A drone's pusher motor has to be joined to the flat end wall of the fuselage, which is about 70 mm across. From the motor's axis as datum, the motor's base has four M4 threads on a 30 mm circle, right through its 6 mm thickness and with 5 mm free behind; the end wall takes M3 screws, but these must be done up from behind, past a motor body 50 mm in diameter. The motor pushes forward with 45 N and twists with up to 1.3 N m; the wall has a 16 mm hole on each diagonal, 20 mm from the axis, one for the motor's three leads and all for cooling air. One is needed for each of 300 aircraft a year.

The motor's own threads lie hidden under its 50 mm body, so it needs an adapter with screws that a key can reach. I put four 3.4 mm holes at a radius of 28.5 mm, just outside the motor yet within the 70 mm wall.

A cross does this with little metal and leaves most of the diagonals open for leads and air. Its arms are 10 mm wide, widening to 16 mm round the motor's screws, and it measures 67 mm from tip to tip. A 12 mm hole sits in the middle.

The motor's M4 screws go in from the wall side and must lie flush, so their holes are countersunk. That sets the thickness: the countersink takes about 2.2 mm of the 4 mm. An M4 x 10 screw then uses the full 6 mm of thread.

Peak torque puts only 1.3/(4 × 0.0285) = 11 N on each outer screw. Laser-cut 6061 is strong enough, and black anodising protects it.

The model, in CadQuery:

```python
"""Cross mount."""

import cadquery as cq

CLEAR = {2: 2.4, 3: 3.4, 4: 4.5, 5: 5.5}  # clearance holes, ISO 273 medium
PUSHER_MOTOR_CIRCLE = 30
CROSS_RADIUS, CROSS_ARM, CROSS_THICK, SHAFT_WAY = 28.5, 10, 4, 12
SUNK_HEADS = {3: (6.72, 1.86, 2), 4: (8.96, 2.48, 2.5)}

arm = (
    cq.Workplane("XY")
    .slot2D(2 * CROSS_RADIUS + CROSS_ARM, CROSS_ARM)
    .extrude(CROSS_THICK)
    .union(
        cq.Workplane("XY")
        .slot2D(PUSHER_MOTOR_CIRCLE + CROSS_ARM + 6, CROSS_ARM + 6)
        .extrude(CROSS_THICK)
    )
)

cross = (
    arm.union(arm.rotate((0, 0, 0), (0, 0, 1), 90))
    .faces(">Z")
    .workplane(origin=(0, 0, CROSS_THICK))
    .hole(SHAFT_WAY)
    .polarArray(CROSS_RADIUS, 0, 360, 4)
    .hole(CLEAR[3])
    .polarArray(PUSHER_MOTOR_CIRCLE / 2, 0, 360, 4)
    .cskHole(CLEAR[4], SUNK_HEADS[4][0], 90)
)

result = cross
```
